Dirt falling between the three jaws of a gripper would land in the grease of its drive. Close that opening. Measure from the gripper's axis, and heights from the ledges on which the cover will rest.

The ledges belong to three plates at 90, 210 and 330° and end at walls 15.3 mm out. Each has an M3 thread 12.2 mm out. Between them, at 30, 150 and 270°, the jaws slide in and out. Their noses, 14.94 mm wide, pass 2 mm above the ledges. Their necks, 8 mm wide, reach down past ledge level and come in to 13.25 mm from the axis.

There is no load beyond a stray finger or tool. Expect oil mist and 5 to 60 °C. It comes off whenever a plate is changed. Quantity: 500 a year, with no press tools.

Only 2 mm is free under the passing noses, so this is a flat sheet: 1 mm stainless 304, which leaves 1 mm of air and needs no coat. Laser cutting needs no tool, and tumbling takes off the burr.

The outline has six sides. Three long ones face the jaws, 12.8 mm from the axis, and stay 0.45 mm clear of the necks when the jaws are shut. Three short ones face the ledges' walls at 15 mm, with 0.3 mm to spare. The corners have a 3 mm radius.

Three 3.4 mm holes on a 12.2 mm radius take M3 screws. A button head there is taller than the gap under the noses, but it stands beside their path: its edge is about 7.7 mm from a jaw's middle, and the nose ends at 7.47 mm. With the jaws open, a gap remains between cover and necks, which a flat fixed sheet can't close.

The model, in CadQuery:

```python
"""Centre cover."""

from math import cos, radians, sin
import cadquery as cq

POCKET_ANGLES = (330, 90, 210)
CLEARANCE_HOLE = {3: 3.4, 4: 4.5, 5: 5.5}
PLATE_STEP = 15.3
COVER_T, COVER_SIDE, COVER_END, COVER_CORNER_R, COVER_SCREW_R = 1, 12.8, PLATE_STEP - 0.3, 3, 12.2


def polar(r, angle, y=0):
    """The point r out along an angle, and y to the left of that line."""
    a = radians(angle)
    return r * cos(a) - y * sin(a), r * sin(a) + y * cos(a)


def cover_outline():
    """Long sides face the slides, short ones the plates' steps."""
    y = (COVER_SIDE - COVER_END * cos(radians(60))) / sin(radians(60))
    points = [polar(COVER_END, angle, way * y) for angle in POCKET_ANGLES for way in (-1, 1)]
    return cq.Workplane("XY").polyline(points).close()


cover = (
    cover_outline()
    .extrude(COVER_T)
    .edges("|Z")
    .fillet(COVER_CORNER_R)
    .faces(">Z")
    .workplane(origin=(0, 0, 0))
    .pushPoints([polar(COVER_SCREW_R, angle) for angle in POCKET_ANGLES])
    .hole(CLEARANCE_HOLE[3])
)

result = cover
```
